- The piece carries one of two rows of eight magnets on a servo motor's shaft, and closes their magnetic circuit.
- Datum: shaft axis and one end face. Each row has 32 mm of the shaft.
- Shaft seat: 19.016 to 19.024 mm.
- Key: one straight key, 3 mm wide, serves both rows. Its top is 10.7 mm from the axis, and it reaches at least 22 mm into each row.
- Magnets: arcs of 13.82 mm inside radius, 31.8 mm long, with 1.8 mm between neighbours. They are glued on and must be held in even spacing.
- The poles of the two rows must stand 7.5 degrees apart.
- Load: 3.55 N m peak on each row; 4,500 r/min.
- 40,000 a year.

The profile is constant along the axis, with ribs and a keyway that would be slow to cut. At 40,000 a year I press and sinter it from iron powder, which also carries the magnets' flux. Only the bore is machined, to 19 H7. It goes on with a light press and retaining compound, so the sintered ring isn't strained much.

The outside is 27.6 mm. Eight ribs, 1.6 mm wide and 0.8 mm high, space the magnets with 0.1 mm on each flank.

The keyway lies 3.75 degrees beside the middle of a pole. Turned end for end, the same piece puts its poles 3.75 degrees the other way, so one die gives the 7.5 degrees between rows. The key's flank carries about 3.55 / 0.0101 = 350 N, or some 13 MPa over 22 x 1.2 mm. The keyway's floor is 10.9 mm from the axis and leaves 2.9 mm of wall. Chamfers of 0.5 mm lead the bore onto the shaft.

The part in CadQuery (millimetres):

```python
"""Rotor core."""

import cadquery as cq

LEAD_IN = 0.5
LAMINATIONS = 128  # in the motor's stator, whose stack is as long as two of these solid cores
LAMINATION_T = 0.5
STACK_L = LAMINATIONS * LAMINATION_T
CORE_BORE = 19
CORE_D = 27.6
CORE_L = STACK_L / 2
POLES = 8
SKEW = 7.5  # each core's keyway lies half of this beside a north pole, and the second core is turned about
CORE_KEYWAY = (3.05, 10.9, 0.4)  # in the core: width, floor from the axis, and corner radius
CORE_RIB = (1.6, 0.8)


def core_ribs():
    rib = (
        cq.Workplane("XY")
        .box(2 * CORE_RIB[1], CORE_RIB[0], CORE_L, centered=(True, True, False))
        .edges("|Z")
        .fillet(0.3)
    )
    return cq.Workplane("XY").polarArray(CORE_D / 2, 180 / POLES, 360, POLES).eachpoint(rib.val())


def core_keyway():
    return (
        cq.Workplane("XY")
        .box(CORE_KEYWAY[1], CORE_KEYWAY[0], CORE_L, centered=(False, True, False))
        .edges("|Z")
        .fillet(CORE_KEYWAY[2])
        .rotate((0, 0, 0), (0, 0, 1), 90 + SKEW / 2)
    )


core = (
    cq.Workplane("XY")
    .circle(CORE_D / 2)
    .circle(CORE_BORE / 2)
    .extrude(CORE_L)
    .faces("<Z or >Z")
    .edges(cq.selectors.RadiusNthSelector(0))
    .chamfer(LEAD_IN)
    .union(core_ribs())
    .cut(core_keyway())
)

result = core
```
